Where two links of a robot arm meet, a ring of screw heads needs covering against water, dust and fingers.

- The heads lie in a cylindrical seat, Ø186 and 16 mm wide, sunk 0.3 mm below its surface. There are twenty M6 countersunk heads in a row along its middle. Their countersinks are Ø14 at the surface.
- At one edge the seat ends in a shoulder. At the other, a turning link of Ø192 may pass only 1 mm away, so nothing may creep over that edge.
- The cover may stand up to 3 mm proud of Ø192.
- It must come off and go on again by hand, without tools or glue, whenever the joint is opened.
- It sees indoor light, cleaning water and mild detergents.
- Quantity: 4500 a year.

A closed rubber ring that grips by its own stretch needs no fastener, and comes off by hand. EPDM stands up to light, water and detergents, and is moulded as a ring, so there is no joint to leak.

The bore is Ø182, so on the Ø186 seat it stretches by 2.2 %. That keeps it snug all round, and still lets a person lift it off. It is 16 mm wide, the full width of the seat, so the shoulder stops it on one side and it ends level with the other edge.

The outside is moulded at Ø192, which makes the wall 5 mm thick. Stretched on, it stands about 2 mm proud, within the 3 mm allowed. The outer edges have chamfers of 0.5 mm.

The inner edges are square, to keep water and dust from the heads. The Ø14 countersinks leave only 1 mm of seat on either side of each head, and chamfers of 1 and 1.5 mm, which would help the ring slide into the seat, would lift the rubber off all of it. Stretching makes the ring about 0.2 mm narrower, so at least 0.8 mm of rubber bears on the seat on either side of each head.

The model, in build123d:

```python
"""Large seam band, as moulded. z = 0 is the seat's open edge, and the shoulder is at z = -16."""

import math
from dataclasses import dataclass
from build123d import *

GAP = 1  # between a housing and the link that turns on it


@dataclass(frozen=True)
class Size:
    """One size of joint. Its origin is where barrel and branch meet; z points to the cap, x along the branch."""

    name: str
    r: float  # barrel
    wall: float
    out: float  # origin to the mouth
    branch: float  # origin to the branch's end
    blend: float  # between barrel and branch
    band: tuple  # seam band: width, and depth of its seat under the barrel
    socket_r: float  # takes the spigot of the next piece
    radial: tuple  # screws round a socket: count, thread, length
    pin: float  # clocking pin
    seam: float  # bore of the O-ring between a socket's end and a flare
    mouth: float  # flange that the gear seats on
    seal: tuple  # face seal: inner and outer radius
    rim: tuple  # cap's rim: height on the axis, slant
    crown: tuple  # cap's top: height on the axis, slant, edge radius
    posts: tuple  # standoffs and cap screws: count, first angle, radius, thread, lower and upper length
    gear: tuple  # frame size, outer ring radius and height, flexspline rim, output ring radius
    bolts: tuple  # screws of the gear's fixed side: thread, radius, length
    keep: tuple  # two screws that keep the gear on the motor carrier on the bench: thread, radius, length
    output: tuple  # screws of its output side: thread, radius, length
    cam: tuple  # wave generator's width, half diagonal of a roller, depth of the output's pilot
    motor: tuple  # outside, stack, length over windings, air gap diameter, rotor bore, bare rim, slots
    carrier: tuple  # barrel radius, front plate, shield thickness
    waist: tuple  # lightens the carrier: radius, and the land left at each end
    bearing: tuple  # of the rotor shaft: bore, outside, width
    tail: tuple  # bearing of the cable tube's rear end, in the rotor shaft
    lip: tuple  # grease seal: shaft, outside, width
    tube: tuple  # cable tube: outside, wall, the shaft's bore round it
    brake: tuple  # radius, height, N m
    lead: tuple  # hole for the motor leads: radius on the shield, diameter
    plugs: tuple  # board's sockets: hollow side, branch side and brake from the axis, the motor's as x and y
    data: tuple  # its sockets for the data pair: hollow side from the axis, branch side as x and y
    block: tuple  # heat block under the bridge: x from and to; y of the shelf's tip, the foot's two sides; its two screws
    reader: tuple  # carrier of the read heads: its foot's two radii; angles from its middle to dowels, screws and ends; the screws' length
    bundle: float  # harness through the hollow shaft
    rating: tuple  # the gear's limits for average and peak N m, degrees a second, the motor's lasting N m
    grams: tuple  # outer ring, output ring, rollers, flexspline, wave generator, stack, windings, rotor, brake

    depth = property(lambda s: s.band[0] + 2)  # of a socket
    seat_r = property(lambda s: s.r - s.band[1])  # under the band
    face_z = property(lambda s: -s.out - GAP)  # output face
    gear_z = property(lambda s: -s.out + s.mouth)
    flex_z = property(lambda s: s.gear_z + s.gear[2])
    carrier_z = property(lambda s: s.flex_z + s.gear[3])
    pitch_r = property(lambda s: s.gear[0] * 1.27)
    pilot_r = property(lambda s: round(s.pitch_r + 2.8))
    boss_z = property(lambda s: s.face_z + s.cam[2] - 0.5)  # end of the output flange's pilot
    cam_z = property(lambda s: s.face_z + s.cam[2] + 2)
    flex_r = property(lambda s: s.bolts[1] - s.bolts[0])  # inside of the flexspline's rim
    head = property(lambda s: (s.motor[2] - s.motor[1]) / 2)  # end winding
    stack_z = property(lambda s: s.carrier_z + s.carrier[1] + 1.5 + s.head)
    shield_z = property(lambda s: s.stack_z + s.motor[1] + s.head + 4)
    brake_z = property(lambda s: s.shield_z + s.carrier[2])
    ring_z = property(lambda s: s.brake_z + s.brake[1] + 1)
    board_z = property(lambda s: s.brake_z + s.posts[4])
    post_z = property(lambda s: s.board_z + BOARD_T + s.posts[5])
    board_r = property(lambda s: s.posts[2] + 5)
    race = property(lambda s: ring_thickness(s.bearing))
    shaft_end = property(lambda s: s.ring_z + RING_T)
    slow_z = property(lambda s: s.shaft_end + 1)  # the output's code ring
    tube_z = property(lambda s: (s.face_z - s.depth + 1.5, s.slow_z + RING_T + 0.5))
    tube_bore = property(lambda s: s.tube[0] - 2 * s.tube[1])


LARGE = Size(
    "Large", r=96, wall=5.5, out=121, branch=123, blend=10, band=(16, 3), socket_r=85, radial=(20, 6, 20), pin=4, seam=180,
    mouth=14, seal=(88.5, 92.5), rim=(76, 15), crown=(114, 4, 13), posts=(6, 30, 82, 4, 35, 40),
    gear=(40, 85, 30, 7, 67.5), bolts=(6, 79, 55), keep=(4, 79, 40), output=(8, 61, 25), cam=(16, 6, 4), motor=(115, 50, 63, 87, 72, 2.8, 24),
    carrier=(68, 14, 9), waist=(), bearing=(50, 65, 7), tail=(35, 44, 5), lip=(55, 68, 8), tube=(37, 3, 42), brake=(46, 24, 12), lead=(51, 10),
    plugs=(52, 60, 58, (-10, 50)), data=(30, (70, 18)), block=((1, 27), (31, 47, 76), ((14, 52), (14, 70))), reader=((47, 58), (13, 22, 28), 25),
    bundle=7, rating=(484, 738, 120, 8.2), grams=(1990, 1690, 150, 570, 700, 1390, 330, 690, 780))
BOARD_T = 1.6
BAND_STRETCH = 0.022  # a seam band's bore under its seat; it is drawn into the seat
RING_T = 3


def corners(points):
    """The points of an outline; a third number is a chamfer at that corner."""
    out = []
    for k, p in enumerate(points):
        if len(p) == 2:
            out.append(p)
            continue
        for q in (points[k - 1], points[(k + 1) % len(points)]):
            f = p[2] / math.dist(p[:2], q[:2])
            out.append((p[0] + (q[0] - p[0]) * f, p[1] + (q[1] - p[1]) * f))
    return out


def half_section(points):
    """A sketch of (radius, z) points, to revolve about Z."""
    with BuildSketch(Plane.XZ) as section:
        with BuildLine():
            Polyline(*corners(points), close=True)
        make_face()
    return section.sketch


def band_section(s):
    """Its inner edges are square, so that rubber bears on the narrow seat beside the screws' heads."""
    bore = round(s.seat_r * (1 - BAND_STRETCH), 1)
    return [(bore, -s.band[0]), (s.r, -s.band[0], 0.5), (s.r, 0, 0.5), (bore, 0)]


def ring_thickness(bearing):
    return round((bearing[1] - bearing[0]) * 0.16, 1)


s = LARGE
points = band_section(s)

with BuildPart() as part:
    revolve(half_section(points), Axis.Z)

result = part.part
```
